Design the end of an outer-rotor drone motor, which joins magnet ring, shaft, fan and propeller. Datum: the shaft's flange face, z up.

- Shaft: 52 mm flange, 19.96 mm nose, four M6 screws on a 40 mm circle at 30, 150, 210 and 330 degrees, two 4 mm dowels on the same circle at 90 and 270.
- Magnet ring: steel, 162.1 mm bore, 167.1 mm outside, top at z 1.
- Propeller: six M6 screws on a 60 mm circle, the first at 0 degrees; its seat lies at z 12 with two M4 screws at x ±19.
- Fan: a disc at z 12 and vanes standing on z 4, with M3 screws, four on a 155 mm circle, the first at 45 degrees, and two on a 71 mm circle at 90 and 270.
- Cooling air must pass up through the part.
- A 6 mm hexagon key must reach four screws below, on a 90 mm circle at 35, 145, 215 and 325 degrees.
- 80 N m, 1,090 N thrust, 280 N m tilting, -40 to 65 C.
- 1,000 a year.

Thrust and tilting moment pass from propeller to shaft within the hub. Outside it, the cap carries mainly torque and the magnet ring. So I make a solid hub of 80 mm, 12 mm thick, and join it to the rim by six spokes, turned and milled in 6061-T6.

The windows between the spokes let the air out. Their 60 degree spacing also puts all four screws below in view at one rotor position.

Each spoke is 8 mm wide. Torque puts 165 N on its outer end, which at the hub gives at most 52 MPa in bending.

A spigot of 162.18 mm is pressed into the ring and centres it. At -40 C aluminium shrinks about 0.11 mm more than steel there, and the 0.08 mm press is gone. Six 3 mm radial holes, one at each spoke, take pins that go on driving.

The M6 shaft screws are counterbored, so the propeller's seat lies flat over them.

The model, in build123d:

```python
"""Rotor cap. Heights are measured from the motor's seat: the shaft's flange face, the brief's datum, lies at z 75."""

import math
from build123d import *

CLEAR = {2.5: 2.9, 3: 3.4, 4: 4.5, 5: 5.5, 6: 6.6, 8: 9}
DOWEL_SLIP = 4.1
LEAD_IN = 0.5
MOTOR_D = 167.1
RING_WALL = 2.5
RING_Z = (17, 76)
RING_BORE = MOTOR_D - 2 * RING_WALL
RING_PRESS = 0.08
RING_PIN_D = 3
RING_PIN_Z = 72.5
RING_PIN_DEPTH = 11
FLANGE_Z = (67, 75)
FLANGE_PCD, FLANGE_SCREW_ANGLES, FLANGE_DOWEL_ANGLES, CAP_SCREW_SEAT, CAP_COUNTERBORE = 40, (30, 150, 210, 330), (90, 270), 80.5, 11
CAP_Z, CAP_RIM_TOP, CAP_TOP, CAP_HUB_R, CAP_RIM_R, SPOKE_W, SPOKE_R = 69, 79, 87, 40, 74, 8, 7
FAN_SCREW_R = 77.5
FAN_INNER_SCREW_R = 35.5
SEAT_SCREWS = [(-19, 0), (19, 0)]
PROP_BORE = 20
PROP_PCD = 60
DOWN = (Align.CENTER, Align.CENTER, Align.MAX)


def polar(diameter, angles):
    return [(diameter / 2 * math.cos(math.radians(a)), diameter / 2 * math.sin(math.radians(a))) for a in angles]


def outline(points, radius=0):
    """A face through the points, with round corners if a radius is given."""
    area = sum(a[0] * b[1] - b[0] * a[1] for a, b in zip(points, points[1:] + points[:1]))
    face = Face(Wire.make_polygon(points if area > 0 else points[::-1]))
    return face.fillet_2d(radius, face.vertices()) if radius else face


def turned(profile, mode=Mode.ADD):
    """Revolves (radius, height) points about z."""
    revolve(Plane.XZ * outline(profile), Axis.Z, mode=mode)


def sunk(diameter, depth):
    Cylinder(diameter / 2, depth, align=DOWN, mode=Mode.SUBTRACT)


def at_height(points, z):
    return Locations([(x, y, z) for x, y in points])


def sector(r0, r1, first, last, rib, radius):
    """The room between two ribs that stand at the angles first and last."""
    with BuildSketch() as sketch:
        add(outline([(0, 0), *polar(4 * r1, (first, (first + last) / 2, last))]))
        Circle(r1, mode=Mode.INTERSECT)
        Circle(r0, mode=Mode.SUBTRACT)
        for angle in (first, last):
            Rectangle(2 * r1 + 2, rib, rotation=angle, mode=Mode.SUBTRACT)
        corners = [v for v in sketch.vertices() if sum(e.geom_type == GeomType.LINE and e.distance_to(v) < 1e-4 for e in sketch.edges()) == 1]
        fillet(corners, radius)
    return sketch.face()


def six(face):
    return [Rot(0, 0, 60 * k) * face for k in range(6)]


def cap_top():
    """Upper side of the cap, from the bore out."""
    return [(PROP_BORE / 2, CAP_TOP), (CAP_HUB_R, CAP_TOP), (CAP_RIM_R, CAP_RIM_TOP), (MOTOR_D / 2, CAP_RIM_TOP)]


def cap_underside():
    """Lower side of the cap, from the rim in."""
    spigot, bore = (RING_BORE + RING_PRESS) / 2, PROP_BORE / 2
    return [(MOTOR_D / 2, RING_Z[1]), (spigot, RING_Z[1]), (spigot, CAP_Z + LEAD_IN), (spigot - LEAD_IN, CAP_Z), (CAP_RIM_R, CAP_Z), (CAP_HUB_R, FLANGE_Z[1]),
            (bore + 2 * LEAD_IN, FLANGE_Z[1]), (bore, FLANGE_Z[1] + 2 * LEAD_IN)]


def cap_window():
    return sector(CAP_HUB_R + 0.5, CAP_RIM_R - 0.5, 0, 60, SPOKE_W, SPOKE_R)


def prop_screws():
    return polar(PROP_PCD, range(0, 360, 60))


def fan_screws():
    return polar(2 * FAN_SCREW_R, range(45, 360, 90))


def fan_inner_screws():
    return polar(2 * FAN_INNER_SCREW_R, (90, 270))


def ring_pins():
    """One at the outer end of each spoke, with z out of the ring."""
    return [Rot(0, 0, angle) * Pos(MOTOR_D / 2, 0, RING_PIN_Z) * Rot(0, 90, 0) for angle in range(0, 360, 60)]


spaces = six(cap_window())
with BuildPart() as cap:
    turned(cap_top() + cap_underside())
    extrude(spaces, CAP_TOP, dir=(0, 0, 1), mode=Mode.SUBTRACT)
    with Locations(prop_screws()):
        Hole(6 / 2)
    with at_height(polar(FLANGE_PCD, FLANGE_SCREW_ANGLES), CAP_TOP):
        CounterBoreHole(CLEAR[6] / 2, CAP_COUNTERBORE / 2, CAP_TOP - CAP_SCREW_SEAT)
    with Locations(polar(FLANGE_PCD, FLANGE_DOWEL_ANGLES)):
        Hole(DOWEL_SLIP / 2)
    with Locations(fan_screws() + fan_inner_screws()):
        Hole(3 / 2)
    with Locations(SEAT_SCREWS):
        Hole(4 / 2)
    with Locations(ring_pins()):
        sunk(RING_PIN_D, RING_PIN_DEPTH)

result = cap.part
```
